On the back of a powered glove, two of the finger drives start from raised, sloping seats. This part is the seat.

- Below: a 2 mm neoprene layer on the hand, to which it is fixed. Under the middle finger's seat it is nearly flat. Under the index finger's it curls down toward the thumb, by 43 degrees over 10 mm, and then runs on straight. The curl starts under that seat's middle line, 5 mm from the wrist end, and from there the seat points 8 degrees toward the thumb.
- Above: a hook-tape pad, 32 mm along the finger and 20 mm wide, fixed to the seat. Its underside is 8 mm above the layer at the wrist end and falls by 6 degrees toward the fingers.
- Load: the pad is pulled toward the fingers with up to 20 N.
- The wearer knocks and leans on it, so it must not be hard.
- 40 a year.

The pull spreads over the pad's 640 mm², so the shear is only 0.03 MPa. Firm closed-cell neoprene foam carries that, takes stitches and does not bruise the hand.

With the slope running only lengthwise, the wedge has one side view over its whole width. It is therefore cut in that view by water jet from sheet 20 mm thick, as thick as the pad is wide, and no sloping face has to be machined. A laser is ruled out: neoprene contains chlorine, and burning it gives off hydrogen chloride, which harms lungs and machine.

The side view is 31.8 mm long, the pad's 32 mm seen from above. It falls from 8 mm at the wrist to 4.7 mm at the front. All four corners are rounded to 0.8 mm, so no thin foam edge is left to crumble.

The flat underside fits the middle finger's place, but not the index finger's. There the layer lies below the thumb-side edge by 3.7 mm at the wrist end and 7.8 mm at the front, so without more the seat would rock when it is leaned on. That seat therefore has a filler of the same foam glued under this side, whose underside follows the layer's curl and the straight run after it. Foam can't be cut to nothing, so the filler starts 3.4 mm past the start of the curl, where it is just under 0.5 mm thick; the soft foam closes the gap that is left there when the seat is sewn down. It ends at the rounded corners, and is 3.8 mm high at the wrist end of the edge and 7.7 mm at the front.

The filler is cut by water jet from the same sheet. It needs 31 mm along the curl, so two 20 mm lengths are glued end to end, and then trimmed with a knife to the seat's flat underside. The model below is the index finger's seat; the middle finger's is the same without the filler.

CAD program (CadQuery, mm):

```python
"""Flat riser. Cut in its side view from sheet as thick as the pad is wide.
It lies on its side here: x runs from the wrist end toward the fingers, y up from the layer, and z across the pad from the thumb's side.
The index finger's seat has a filler glued under it, where the layer curls down toward the thumb."""

import math
import cadquery as cq

EDGE_R = 0.8
WRAP_L = 27
TAIL_L = 5
PAD_W = 20
PAD_L = TAIL_L + WRAP_L
RISER_H, RISER_TILT = 8, {"Flat": 6, "Steep": 10}  # height at the wrist end, and slope in degrees; the steep riser is another part
CURL_L, CURL, SPLAY = 10, 43, 8  # the layer's curl under the index finger's seat, and the degrees by which that seat points toward the thumb
FILLER_FROM = 15  # degrees into the curl, where the filler is thick enough to cut
kind = "Flat"
digit = "index"  # "middle" leaves out the filler

tilt = math.radians(RISER_TILT[kind])
reach = PAD_L * math.cos(tilt)
riser = (
    cq.Workplane("XY")
    .polyline([(0, 0), (reach, 0), (reach, RISER_H - PAD_L * math.sin(tilt)), (0, RISER_H)])
    .close()
    .extrude(PAD_W)
    .edges("|Z")
    .fillet(EDGE_R)
)

splay, curl_r = math.radians(SPLAY), CURL_L / math.radians(CURL)


def curl(degrees):
    """Point on the layer, the given degrees into the curl."""
    a = math.radians(degrees)
    return curl_r * math.sin(a), curl_r * (math.cos(a) - 1)


top, middle, end = curl(FILLER_FROM), curl((FILLER_FROM + CURL) / 2), curl(CURL)
low = (  # on the straight run, past the seat's edge
    end[0] + CURL_L * math.cos(math.radians(CURL)),
    end[1] - CURL_L * math.sin(math.radians(CURL)),
)

# Drawn as seen along the curl, with x toward the thumb from where the curl starts
across = cq.Plane(
    origin=(TAIL_L, 0, PAD_W / 2),
    xDir=(math.sin(splay), 0, -math.cos(splay)),
    normal=(math.cos(splay), 0, math.sin(splay)),
)
filler = (
    cq.Workplane(across)
    .moveTo(*top)
    .lineTo(top[0], 0)
    .lineTo(low[0], 0)
    .lineTo(*low)
    .lineTo(*end)
    .threePointArc(middle, top)
    .close()
    .extrude(PAD_L, both=True)
    .intersect(
        cq.Workplane("XY", origin=(reach / 2, 0, PAD_W / 2))
        .box(reach - 2 * EDGE_R, PAD_W, PAD_W)  # trimmed to the flat underside
    )
)

result = riser.union(filler) if digit == "index" else riser
```
